A glove for a weak hand is drawn tight by a cloth strap that passes through the web between thumb and index finger. There the strap turns sharply and tends to bunch up. A pad is wanted on its outer face to thicken it at the turn.

Datum: the line across the strap where the turn begins.

- Strap: 29 mm wide at this line, 2 mm thick.
- It lies flat on the hand side of the line, then turns down by 115°. Its outer face has a radius of 4 mm in the turn.
- The pad must follow the turn, stay soft against thumb and finger, and bend with the hand.
- It must stay in place when the strap is threaded and pulled tight.
- Volume: 20,000 a year, one for each glove.

Soft, bendable and quiet against the skin means cloth: the pad is die cut from 2 mm faced neoprene and sewn to the strap. It doubles the thickness at the turn to 4 mm, so the strap is less ready to bunch into a cord.

A plain rectangle is enough. It is 30 mm wide and so covers the strap's edges by 0.5 mm on each side where the turn begins. It reaches 17 mm back over the flat part, where there is room for a line of stitches, and 12 mm down past the turn. Its inner face takes the strap's 4 mm radius, so the two lie together without a gap. With the bend measured at mid-thickness, the flat blank is about 39 mm long. The pad is turned together with its strap and needs no shaping of its own.

The part in FreeCAD (millimetres):

```python
"""Web pad. Thickens the strap where it comes through the web of the thumb."""

import FreeCAD as App
import Part
from FreeCAD import Vector

CLOTH = 2
STRAP_LEGS = {"Thumb strap": (115, 6, 22, (60, -28)), "Middle strap": (115, 0, 12, (90, -34)), "Ring strap": (125, -24, 10, (120, -34))}
FOLD_R, WEB_PAD_W, WEB_PAD_LAP, WEB_PAD_DROP = 2, 30, 17, 12

half = WEB_PAD_W / 2
turn = STRAP_LEGS["Thumb strap"][0]
fold_axis = Vector(0, 0, -(FOLD_R + CLOTH))

lap = Part.makeBox(WEB_PAD_W, WEB_PAD_LAP, CLOTH, Vector(-half, -WEB_PAD_LAP, 0))

section = Part.Face(Part.makePolygon([
    Vector(-half, 0, 0),
    Vector(-half, 0, CLOTH),
    Vector(half, 0, CLOTH),
    Vector(half, 0, 0),
    Vector(-half, 0, 0),
]))
fold = section.revolve(fold_axis, Vector(-1, 0, 0), turn)

# A flap from its fold
flap = Part.makeBox(WEB_PAD_W, WEB_PAD_DROP, CLOTH, Vector(-half, 0, 0))
flap.rotate(fold_axis, Vector(-1, 0, 0), turn)

result = lap.fuse(fold).fuse(flap).removeSplitter()
Part.show(result)
```
